This is the last bend of a painting robot's wrist. It swings ±135° in a fork 74 mm wide whose root lies 73 mm behind the swing axis. On one side, 35 mm from the middle, the driving reducer ends in a 22 × 3 mm spigot with eight M4 on 36 mm, peak 74 N m. On the other side a trunnion enters 9 mm deep, 45 mm across, with six M3 on 51.5 mm. A second reducer faces forward from a seat 53 mm ahead of the axis: case 62 mm, pilot 48 × 4 mm, eight M3 on 56 mm. Two mitre gears, 32 mm across, meet on the axis and run in grease. A 10 kg load sits 105 mm ahead. Paint and water reach every outer face. Yearly need: 400.

Nearly every surface here is a seat, a bore or a running clearance, so a casting would save little machining. I mill it from a 6061-T6 block in five set-ups: both sides, nose, tail and top.

It is 70 mm wide, 2 mm clear of each cheek, with a drum of 48 mm radius round the axis. The tail reaches 60 mm back with 12 mm corners, so it sweeps 65 mm and misses the fork's root by 8 mm.

A 45 mm bore from the trunnion's side takes the first gear. It stops after 61 mm and leaves a 9 mm web for the driving reducer's screws. A 38 mm bore from the nose meets it and lets the second gear in on its reducer. That reducer sits 13 mm deep in the nose, which shields its joint from direct spray. The 0.5 mm gap round its case still takes in paint and water when the nose points up, so its flange is set in liquid gasket, like the trunnion's.

An M8 plug in the tail is the way in for grease. A 5 mm hole on top and a slot in the nose take gauges for zeroing.

The part in build123d (millimetres):

```python
"""Tilting body."""

import math
from typing import NamedTuple
from build123d import *

FOREARM = 655
X, Y, Z = Vector(1, 0, 0), Vector(0, 1, 0), Vector(0, 0, 1)
TIGHT = 0.02  # on the diameter of a press fit; half of it on steel up to 30
MARK, MARK_DEEP = 5, 3  # of the zero marks
PITCH = {3: 0.5, 4: 0.7, 5: 0.8, 6: 1, 8: 1.25, 10: 1.5, 12: 1.75, 16: 2}
CLEARANCE = {3: 3.4, 4: 4.5, 5: 5.5, 6: 6.6, 8: 9, 10: 11, 12: 13.5, 16: 18}
HEAD = {3: (5.5, 2.5), 4: (7, 3), 5: (8.5, 4), 6: (10, 5), 8: (13, 6), 10: (16, 8), 12: (18, 10), 16: (24, 14)}  # ISO 4762: across, key


class Bore(NamedTuple):
    """A machined round recess: its mouth, the way out of it, and a lead-in chamfer."""
    at: Vector
    out: Vector
    d: float
    depth: float
    lead: float = 0

    def from_behind(self):
        return Bore(self.at - self.out * self.depth, -self.out, self.d, self.depth)

    def on(self, plane):
        return self._replace(at=plane.from_local_coords(self.at), out=plane.from_local_coords(self.out) - plane.origin)


class Slot(NamedTuple):
    """A milled slot: the centres of its round ends, and the way out of it."""
    start: Vector
    end: Vector
    out: Vector
    wide: float
    depth: float


class Taps(NamedTuple):
    """Tapped holes: blind ones are drilled three pitches deeper than the thread."""
    mouths: list
    out: Vector
    size: int
    pitch: float
    depth: float
    through: bool = False


class Screws(NamedTuple):
    """A set of cap screws: where their heads bear, and the grip from there to the tapped piece."""
    size: int
    length: float
    seats: list
    out: Vector
    grip: float

    def taps(self, through=0):
        depth = through or math.ceil(self.length - self.grip + 2 * PITCH[self.size])
        return Taps([p - self.out * self.grip for p in self.seats], self.out, self.size, PITCH[self.size], depth, bool(through))

    def holes(self, depth=0):
        return [Bore(p, self.out, CLEARANCE[self.size], depth or self.grip) for p in self.seats]

    def spots(self, height, d=0):
        return [Bore(p + self.out * height, self.out, d or HEAD[self.size][0] + 1.5, height) for p in self.seats]

    def pads(self, height, d):
        """Spot faces round the tapped holes."""
        return [Bore(p + self.out * height, self.out, d, height) for p in self.taps().mouths]

    def on(self, plane):
        return self._replace(seats=[plane.from_local_coords(p) for p in self.seats], out=plane.from_local_coords(self.out) - plane.origin)


def facing(at, out, x=None):
    return Plane(at, x_dir=x or (Z if abs(out.X) > 0.9 else X), z_dir=out)


def polar(r, angle):
    return r * math.cos(math.radians(angle)), r * math.sin(math.radians(angle))


def circle_of(pcd, count, z=0, start=0):
    return [Vector(*polar(pcd / 2, start + 360 * k / count), z) for k in range(count)]


def sink(*bores):
    """Cuts bores in the part that is being built."""
    cutters = []
    for b in bores:
        mouth = facing(b.at, -b.out)
        cutters.append(Solid.make_cylinder(b.d / 2, b.depth, mouth))
        if b.lead:
            cutters.append(Solid.make_cone(b.d / 2 + b.lead, b.d / 2 - b.lead, 2 * b.lead, mouth))
    add(cutters, mode=Mode.SUBTRACT)


def tap(*sets):
    """Cuts tapped holes in the part that is being built."""
    sink(*[Bore(p, t.out, t.size, t.depth) for t in sets for p in t.mouths])
    if tails := [Bore(p - t.out * t.depth, t.out, t.size - t.pitch, 3 * t.pitch) for t in sets if not t.through for p in t.mouths]:
        sink(*tails)


def slot(*slots):
    """Cuts slots in the part that is being built."""
    ends = lambda s: [(x, 0, s.wide / 2) for x in (0, (s.end - s.start).length)]
    add([prism(facing(s.start, s.out, s.end - s.start), ends(s), -s.depth, 0) for s in slots], mode=Mode.SUBTRACT)


def zero_mark(centre, out, toward, r0, r1, depth=MARK_DEEP):
    """A radial slot. With its axis at zero, a gauge block enters it and its twin across the joint."""
    return Slot(centre + toward * r0, centre + toward * r1, out, MARK, depth)


def tangents(circles):
    """The direction of the outward normal along each straight of a taut outline."""
    return [math.degrees(math.atan2(b[1] - a[1], b[0] - a[0]) - math.acos((a[2] - b[2]) / math.dist(a[:2], b[:2]))) for a, b in zip(circles, circles[1:] + circles[:1])]


def outline(circles, inset=0):
    """The face inside a taut line round circles (x, y, r), which are listed anticlockwise."""
    circles = [(x, y, r - inset) for x, y, r in circles]
    if len(circles) == 1:
        return Face(Wire.make_circle(circles[0][2], Plane(circles[0][:2])))
    rim = lambda c, angle: Vector(c[0], c[1]) + Vector(polar(c[2], angle))
    normals, edges = tangents(circles), []
    for k, c in enumerate(circles):
        a, b = normals[k - 1], normals[k]
        edges += [Edge.make_three_point_arc(rim(c, a), rim(c, a + (b - a) % 360 / 2), rim(c, b)), Edge.make_line(rim(c, b), rim(circles[(k + 1) % len(circles)], b))]
    return Face(Wire(edges))


def prism(plane, circles, z0, z1, inset=0):
    return Solid.extrude(plane.offset(z0) * outline(circles, inset), plane.z_dir * (z1 - z0))


SIDE = Plane.XZ  # side outlines are (x, z); their levels count toward the right, which is -y


class Reducer(NamedTuple):
    """The case flange stands on z = 0, its pilot goes down, the output looks up."""
    name: str
    od: float
    flange: float
    pilot: float
    pilot_long: float
    front: float  # diameter of the case above the flange
    out_z: float
    out_d: float
    spigot: float
    spigot_high: float  # negative: a recess
    bore: float
    pcd: float
    count: int
    screw: int
    out_pcd: float
    out_count: int
    out_screw: int
    grams: float
    race: float  # half the section of a main bearing
    pin: tuple = ()  # diameter and length of the diamond pin that clocks the output
    wave: float = 0  # diameter of the wave generator
    boss: float = 0  # length of the case's hub round an input shaft
    input_bearings: tuple = ()  # their levels

    def case_screws(self, length, from_behind=False):
        seats = circle_of(self.pcd, self.count, 0 if from_behind else self.flange, 180 / self.count)
        return Screws(self.screw, length, seats, -Z if from_behind else Z, self.flange)

    def out_screws(self, length, grip):
        return Screws(self.out_screw, length, circle_of(self.out_pcd, self.out_count, self.out_z + grip), Z, grip)

    def cycloidal(self):
        return "cycloidal" in self.name

    def pin_hole(self):
        return Bore(Vector(*polar(self.out_pcd / 2, 180 / self.out_count), self.out_z), Z, self.pin[0] - TIGHT, self.pin[1] / 2)

    def pin_seat(self, plane):
        """The dowel's hole in the link that the output carries."""
        return Bore(self.pin_hole().at, -Z, self.pin[0], self.pin[1] / 2 + 2, 0.5).on(plane)

    def case_top(self):
        return self.out_z - (CYCLOID_STEP if self.cycloidal() else 1.5)

    def seal_z(self):
        return self.case_top() - 1.5 * self.race

    def bearing_levels(self):
        return [self.seal_z() - 1 - 2 * self.race, 2 - self.pilot_long][:1 + self.cycloidal()]

    def out_taps(self):
        return Taps(circle_of(self.out_pcd, self.out_count, self.out_z), Z, self.out_screw, PITCH[self.out_screw], 2 * self.out_screw, True)


CYCLOID_STEP = 6
J5_REDUCER = Reducer("flat strain wave reducer, size 20, 80 to 1, 34 N m, crossed roller bearing 187 N m, keyed input shaft on two sealed ball bearings",
                     90, 8, 70, 3, 72, 23, 60, 22, 3, 13, 81, 12, 3, 36, 8, 4, 900, 2.5, wave=49, boss=6, input_bearings=(-9, 11))
J6_REDUCER = Reducer("cup strain wave reducer, size 17, 50 to 1, 16 N m, crossed roller bearing 64 N m, keyed input shaft on two sealed ball bearings",
                     62, 33.5, 48, 4, 62, 35, 43, 10, 2.5, 13, 56, 8, 3, 23, 6, 4, 720, 4, wave=41, boss=22, input_bearings=(-26, -10))
PLUG_PITCH = 1
J5_POINT = X * FOREARM
FORK_GAP = 37
J5_SEAT_Y = 50
J5_AT = facing(J5_POINT + Y * (J5_SEAT_Y + J5_REDUCER.flange), -Y)
CHEEK_BEARING = (60, 78, 10)
CHEEK_SEAL, CHEEK_RIM, CHEEK_RELIEF = (70, CHEEK_BEARING[1], 5), 2, 0.5  # its lip looks into the fork and keeps paint and water from the bearing and the motors
CHEEK_DEEP = CHEEK_SEAL[2] + CHEEK_RELIEF + CHEEK_BEARING[2]
CHEEK_Y = -FORK_GAP - CHEEK_RIM - CHEEK_DEEP
TILT_R, TILT_HALF, TILT_NOSE, TILT_TAIL, TILT_BLEND = 48, 35, 66, -60, 12
TILT_NOSE_R, TILT_NOSE_LONG = 34, 18
TILT_ROOM = Bore(-Y * TILT_HALF, -Y, 45, 61, 0.5)
J5_OUT_AT = facing(Y * J5_AT.origin.Y, -Y)
J5_OUT_SCREWS = J5_REDUCER.out_screws(16, 2 * TILT_HALF - TILT_ROOM.depth).on(J5_OUT_AT)
TILT_PILOT = Bore(Y * TILT_HALF, Y, J5_REDUCER.spigot, 2 * TILT_HALF - TILT_ROOM.depth, 0.5)
J6_WELL = Bore(X * TILT_NOSE, X, J6_REDUCER.od + 1, 13, 0.5)
J6_AT = facing(J6_WELL.at - X * J6_WELL.depth, X)
J6_CASE_SCREWS = J6_REDUCER.case_screws(40).on(J6_AT)
J6_SEAT = Bore(J6_AT.origin, X, J6_REDUCER.pilot, J6_REDUCER.pilot_long + 1, 0.5)
J6_GEAR_WAY = Bore(J6_AT.origin - X * J6_SEAT.depth, X, 38, J6_AT.origin.X - J6_SEAT.depth - 10)
TAIL_PLUG = Taps([X * TILT_TAIL], -X, 8, PLUG_PITCH, 11)  # the mitre gears run in 25 g of grease
TAIL_WAY = Bore(X * TILT_TAIL, -X, TAIL_PLUG.size - PLUG_PITCH, 1 - TILT_TAIL - TILT_ROOM.d / 2)
TILT_MARK = Bore(Vector(0, -26, TILT_R), Z, MARK, 6)
TILT_NOSE_MARK = zero_mark(X * TILT_NOSE, X, Z, TILT_NOSE_R + 1, TILT_NOSE_R + 5, 6)
TRUNNION_AT = facing(TILT_ROOM.at, -Y)
TRUNNION_LONG = -CHEEK_Y - TILT_HALF
TRUNNION_SCREWS = Screws(3, 25, circle_of(51.5, 6, TRUNNION_LONG, 30), Z, TRUNNION_LONG)


def tilt_outline():
    """The tilting body from the side: a drum round J5, with a tail and a neck."""
    with BuildSketch() as side:
        Circle(TILT_R)
        with Locations(((TILT_TAIL + TILT_NOSE) / 2, 0)):
            Rectangle(TILT_NOSE - TILT_TAIL, 2 * TILT_HALF)
        fillet([v for v in side.vertices() if abs(abs(v.Y) - TILT_HALF) < 0.01 and v.X < TILT_R], TILT_BLEND)
    return side.sketch.face()


with BuildPart() as body:
    extrude(SIDE * tilt_outline(), amount=TILT_HALF, both=True)
    with BuildSketch(Plane.YZ.offset(TILT_NOSE)):  # round nose
        Circle(2 * TILT_HALF)
        Circle(TILT_NOSE_R, mode=Mode.SUBTRACT)
    extrude(amount=-TILT_NOSE_LONG, mode=Mode.SUBTRACT)
    sink(TILT_ROOM, TILT_PILOT, J6_WELL, J6_SEAT, J6_GEAR_WAY, TAIL_WAY, TILT_MARK, *J5_OUT_SCREWS.holes())
    slot(TILT_NOSE_MARK)
    tap(TRUNNION_SCREWS.on(TRUNNION_AT).taps(), J6_CASE_SCREWS.taps(), TAIL_PLUG)

result = body.part
```
